Two of these face each other in a laboratory gripper and touch the part; we need 2,000 a year. They hold flat parts of 14 to 28 mm and round vials of 15 to 28 mm, up to 0.2 kg, by friction. The vials' axes lie across the finger's width.

Each fingertip sits on a flat seat 17 mm wide and 16 mm long. From the seat's front end, M2.5 threads lie 8.5 mm back, 4.5 mm to each side, and take 3.7 to 4.7 mm of screw. The opposite seats are 22 mm apart when shut and 42 mm when open. The jaws behind them are 20 mm thick and end level with the seats' front. The tips must reach at least 10 mm beyond the seat, between vials in a rack.

Grip is 40 N, 60 N at peak, and 190 N if the drive stalls. Users change tips themselves from the gripping side, in dry air.

Seats 22 to 42 mm apart and parts of 14 to 28 mm leave some choice of thickness. At 5 mm, the tips stand 12 to 32 mm apart, which covers the range with room to approach.

The held end is 17 mm wide, like its seat. Beyond it the finger narrows to 8 mm, to cover less of a vial's height, and reaches 20 mm. What passes between vials is its 5 mm thickness. The 20 mm thick jaw can't follow, so in a close row it must stay clear of the neighbours: with the groove 15 mm beyond the seat, it stops 15 - 14 = 1 mm short of 28 mm vials. A tip of 11.5 mm would do for the 10 mm asked, but with its groove 6.8 mm beyond the seat, the jaw would hit neighbouring 28 mm vials by 14 - 6.8 = 7.2 mm, and 15 mm ones by 0.7 mm. Inside corners have a 1.5 mm radius.

A groove of 2.5 mm radius, 1.1 mm deep, runs across the tip 15 mm beyond the seat. A vial rests on the groove's two edges, 4.1 mm apart, and so can't roll out. At 190 N the narrow part bends with 190 × 15 / 33 = 86 MPa under a vial, and with 190 × 20 / 33 = 115 MPa under a flat part that bears on the very end, which is low for 7075.

Screw heads must not touch the part, so they sit in counterbores 2.7 mm deep, 0.2 mm below the face. The piece is milled in two set-ups, tumbled and anodised black.

The part in OpenSCAD (millimetres):

```openscad
// Fingertip. It lies on its seat at x = -5, and the gripping side looks toward -x.
// The seat's front end is at y = -37, the tip points toward -y, and z = 0 is the
// middle of the width.

$fn = 96;

CLEAR = 2.8;
COUNTERBORE = 5;
JAW_W = 17;
JAW_FRONT = -37;
JAW_SINK = 2.7;
CELL_T = 5;
SEAT_B = -CELL_T;
FINGER_T = 5;
FINGER_BACK = -21.5;
FINGER_END = -57;
FINGER_TIP_W = 8;
FINGER_R = 1;
FINGER_ROOT_R = 1.5;
FINGER_SCREWS = [[-28.5, -4.5], [-28.5, 4.5]];  // y, z
NOTCH_Y = -52;  // so far out, the jaw clears neighbouring 28 mm vials by 1
NOTCH_R = 2.5;
NOTCH_DEEP = 1.1;
GRIP_X = SEAT_B - FINGER_T;
eps = 0.01;

// Extrudes a sketch with the coordinates y, z from x toward +x.
module at_x(x, height) {
    translate([x, 0, 0])
        rotate([90, 0, 90])
            linear_extrude(height)
                children();
}

// A counterbored through hole from the origin toward +x.
module counterbored(d, head_d, sink, deep) {
    rotate([0, 90, 0]) {
        translate([0, 0, -eps])
            cylinder(d = head_d, h = sink + eps);
        translate([0, 0, -eps])
            cylinder(d = d, h = deep + 2 * eps);
    }
}

// A rectangle from u0 to u1, centred in height.
module span(u0, u1, height) {
    translate([u0, -height / 2])
        square([u1 - u0, height]);
}

module finger_outline() {
    // outer corners
    offset(r = FINGER_R) offset(delta = -FINGER_R)
        // roots of the tip
        offset(r = -FINGER_ROOT_R) offset(delta = FINGER_ROOT_R)
            union() {
                span(JAW_FRONT, FINGER_BACK, JAW_W);
                span(FINGER_END, FINGER_BACK, FINGER_TIP_W);
            }
}

module finger() {
    difference() {
        at_x(GRIP_X, FINGER_T)
            finger_outline();

        translate([GRIP_X + NOTCH_DEEP - NOTCH_R, NOTCH_Y, 0])
            cylinder(r = NOTCH_R, h = JAW_W, center = true);

        for (p = FINGER_SCREWS)
            translate([GRIP_X, p[0], p[1]])
                counterbored(CLEAR, COUNTERBORE, JAW_SINK, FINGER_T);
    }
}

finger();
```
